- Passes a thumb's press to a small switch inside a toy aircraft. Seen from outside; bright red.
- Heights from the top of the switch's plunger, on one upright axis.
- Switch: 1.6 N, 0.25 mm of travel.
- Cover panel: 7.2 mm hole, upper surface at 5.85 mm. Its underside is at 4.3 mm where it meets the part's outer edge.
- Well under the panel: 8.2 mm across, floor at 2.35 mm, with a 2.7 mm hole down to the switch.
- It must not fall out when the toy flies upside down, nor hold the switch pressed when sizes vary.
- 200,000 pieces a year.

The main risk is a switch held down by tolerance, so nothing pushes this button onto it. It simply rests on the plunger, with 0.35 mm free above its flange and 0.65 mm below. The 0.25 mm stroke uses less than half of the lower gap.

- **Staying in:** the flange is 7.7 mm across and can't pass the 7.2 mm hole.
- **Finding it:** the 6.8 mm domed cap stands about 0.5 mm above the panel.
- **Reaching the switch:** a stem, 1.9 mm at its tip, runs through the 2.7 mm hole.

Moulded ABS gives cap, flange and stem in one piece and takes the metallic red paint. The cap is hollow round the stem, which keeps its skirt 0.9 to 1.4 mm thick.

The part in CadQuery (millimetres):

```python
"""Power button, upright about the z axis. The top of the switch's plunger is at z = 23."""

import math
import cadquery as cq

RIDGE_PEAK_Y = -13.5
CROWN_TOP, CROWN_ALONG, CROWN_ACROSS = 28.9, 80, 15.5
LAYER = 1.0
BUTTON_Y, BUTTON_D, BUTTON_TOP, BUTTON_FLANGE = -10.6, 6.8, 29.4, 7.7
BUTTON_LIFT, STEM_D = 0.35, 1.9  # the button lies on the switch and is free to rise, so that no tolerance holds the switch down
BUTTON_RIM = BUTTON_TOP - 3.4
BOARD_T = 0.8
BOARD_Z = 18.4
BOARD_TOP = BOARD_Z + BOARD_T
SWITCH_H = 3.8


def crown_z(x, y, depth):
    across = CROWN_ALONG - CROWN_ACROSS + math.sqrt((CROWN_ACROSS - depth) ** 2 - x * x)
    return CROWN_TOP - CROWN_ALONG + math.sqrt(across ** 2 - (y - RIDGE_PEAK_Y) ** 2)


r, under, stem_end = BUTTON_D / 2, BUTTON_TOP - 1.25, BOARD_TOP + SWITCH_H
shoulder = crown_z(BUTTON_FLANGE / 2, BUTTON_Y, LAYER) - BUTTON_LIFT  # the flange stops under the panel
dome_r = ((r - 0.6) ** 2 + 0.3 ** 2) / (2 * 0.3)

button = (
    cq.Workplane("XZ")
    .moveTo(0, BUTTON_TOP)
    .radiusArc((r - 0.6, BUTTON_TOP - 0.3), dome_r)
    .polyline(
        [
            (r - 0.5, BUTTON_TOP - 0.2),
            (r - 0.25, BUTTON_TOP - 0.2),
            (r - 0.03, BUTTON_TOP - 0.5),
            (r, shoulder),
            (BUTTON_FLANGE / 2 - 0.02, shoulder),
            (BUTTON_FLANGE / 2, BUTTON_RIM),
            (r - 0.9, BUTTON_RIM),
            (r - 0.98, under),
            (STEM_D / 2 + 0.06, under),
            (STEM_D / 2, stem_end),
            (0, stem_end),
        ],
        includeCurrent=True,
    )
    .close()
    .revolve(360, (0, 0, 0), (0, 1, 0))
    .edges("%CIRCLE")
    .filter(lambda e: abs(e.Center().z - under) < 0.01)
    .fillet(0.4)
)

result = button
```
